This rail is the upper long edge of a cabinet that carries a robot arm, one on each side. It spans 690 mm between posts of 30 mm slotted profile, and M8 screws whose heads sit in the posts' slots hold its ends. Positions are from its middle, the front being negative. Two cross members under the arm meet its inner face at -329 and -131 mm; M8 button screws in their ends must be tightened from outside. Under the arm's peak of 150 N m they push and pull with about 380 N each. A deck sheet is screwed on top with M6 at -230, 20 and 190 mm. The M6 at 20 mm on the left side also reaches down to lock a wall panel in the underside. Outside, M6 screws hold brackets at 120 and 257 mm. The outer face is in view; 200 a year.

Neighbours arrive on all four faces, so slots save most of the drilling: 30 mm profile with 8 mm slots in 6063-T6, sawn to 690 mm and drilled in a jig. The fourth slot has a closed skin and faces outward, which leaves the visible side smooth.

The ends' cores are tapped M8, 21 mm deep. At -329 and -131 mm a 6 mm hole runs right through, just wide enough for the 5 mm key that tightens the cross members' screws. The front hole lies 16 mm from the rail's end, and the M8 x 20 end screw reaches 17.8 mm in and blocks it, so the cross members are tightened before that screw goes in. At 120 and 257 mm, 6.6 mm holes pierce only the outer skin and lead to slot nuts behind it.

One more 6.6 mm hole, upright at 20 mm, lets the long deck screw through to the panel. The right-hand rail doesn't use it, but one drilling pattern then serves both sides.

The part in OpenSCAD (millimetres):

```openscad
// Top rail.

$fn = 96;

CLEAR = 6.6;  // M6
ARM_X = -230;
CABINET_L = 750;  // 30 series profile, slot 8
PROFILE = 30;
SLOT = 8.2;
SLOT_LIP = 2.2;
CORE = 6.8;
CORE_THREAD = 21;
INNER_L = CABINET_L - 2 * PROFILE;
HATCH_LOCK_X = 20;
ARM_PLATE_L = 168;
CROSS_X = [for (s = [-1, 1]) ARM_X + s * (ARM_PLATE_L + PROFILE) / 2];
DECK_RAIL_X = [120, 257];
KEY_HOLE = 6;
eps = 0.01;


// Hangs down from z = 0.
module sunk(d, depth) {
    translate([0, 0, -depth]) cylinder(d = d, h = depth + eps);
}


// The slotted profile; its first slot has a skin.
module profile_section() {
    half = PROFILE / 2;
    lip = half - SLOT_LIP;

    difference() {
        hull()
            for (k = [0:3])
                rotate(90 * k)
                    polygon([[0, 0], [half, 1.5 - half], [half, half - 1.5], [half - 0.4, half - 0.4]]);

        circle(d = CORE);

        for (k = [0:3])
            rotate(90 * k) {
                polygon([[lip, -8.25], [10.5, -8.25], [6, -3.75], [6, 3.75], [10.5, 8.25], [lip, 8.25]]);
                translate([10, 10]) square(3.3);
                if (k > 0)
                    translate([lip - eps, -SLOT / 2]) square([SLOT_LIP + 2 * eps, SLOT]);
            }
    }
}


// A hole at a place along the profile and an angle round it.
module side_hole(along, angle, d, depth) {
    rotate(angle)
        translate([PROFILE / 2, 0, along])
            rotate([0, 90, 0])
                sunk(d, depth);
}


// Lies along z about its middle.
difference() {
    linear_extrude(height = INNER_L, center = true) profile_section();

    for (a = [0, 180])
        rotate([a, 0, 0]) translate([0, 0, INNER_L / 2]) sunk(8, CORE_THREAD);

    for (x = DECK_RAIL_X)
        side_hole(x, 0, CLEAR, SLOT_LIP + eps);

    side_hole(HATCH_LOCK_X, 90, CLEAR, PROFILE);

    // the key holes lead to the neighbours' end screws
    for (x = CROSS_X)
        side_hole(x, 0, KEY_HOLE, PROFILE);
}
```
